Design the piece that mixes gas and air for a 2.6 kW oven burner. It joins the burner tube to a fixed brass jet holder. All distances run along the burner's axis from the face of the holder's collar.

- Holder: a spigot 18.8 in diameter and 7 long. The jet's tip is at 10.5.
- Burner tube: 25 outside, 23 inside, its open end at 27. The tube is crimped onto this piece.
- The tube is fixed at its far end, 340 from its open end, and grows about 1.8 mm toward the holder when it is at 400 °C. It must not push on the holder.
- The holder carries this end of the burner and keeps it in line with the jet.
- The jet must draw in more than half of the flame's air.
- Temperature about 150 °C.
- Quantity: 100,000 a year.

The piece has to hold the burner in line with the jet yet let it slide. Three legs reach over the spigot and stop 2 mm short of the collar, so 1.8 mm of growth leaves 0.2 mm free. Inside they are 19.4 mm across at the tips, a loose fit on the 18.8 mm spigot.

Between the legs are three windows, 13.5 mm wide at the tips and 22 mm long, through which the jet draws air. The bore narrows to a 14.5 mm throat 22.5 mm beyond the jet's tip. It then widens to 18.2 mm over 54 mm, about 2 degrees a side, so that the flow slows without breaking away.

A 3 mm rim stops the tube's end, and 60 mm of the body lies inside the tube.

At 100,000 a year I die-cast it in A380 aluminium, which stands 150 °C. Bore, legs and windows all taper along the axis, so the die opens straight.

The model, in CadQuery:

```python
"""Venturi. z runs into the burner from the tips of three legs, which slide on the jet holder's spigot; the jet draws its air between them."""

import cadquery as cq

SPIGOT_D = 18.8
VENTURI_LEG = 22
VENTURI_RIM = 3
VENTURI_L = 85
THROAT_D = 14.5
THROAT_AT = 31
BURNER_D = 25
BURNER_WALL = 1


def turned(*profile):
    """A round body about z, from its (radius, z) corners."""
    return cq.Workplane("XZ").polyline(profile).close().revolve(360, (0, 0), (0, 1))


leg, rim, r, bore, throat = VENTURI_LEG, VENTURI_LEG + VENTURI_RIM, BURNER_D / 2, BURNER_D / 2 - BURNER_WALL, THROAT_D / 2
venturi = turned((SPIGOT_D / 2 + 0.3, 0), (r - 0.6, 0), (r, leg), (r - 0.1, rim), (bore, rim), (bore - 0.04, rim + 4), (bore - 0.2, rim + 5), (bore - 1.1, VENTURI_L), (bore - 2.4, VENTURI_L),
                 (throat, THROAT_AT), (throat + 0.4, leg + 3), (SPIGOT_D / 2 - 0.3, leg))
gaps = (
    cq.Workplane("XY", origin=(0, 0, -0.1))
    .polarArray(r - 3, 0, 360, 3)
    .rect(10, 13.5)
    .extrude(leg + 0.1, taper=2)
)
venturi = venturi.cut(gaps)
land = cq.Workplane("XY", origin=(r - 1, 0, leg)).box(2, 3, VENTURI_RIM - 0.4, centered=(True, True, False))  # land for the gate
venturi = venturi.union(land)

result = venturi
```
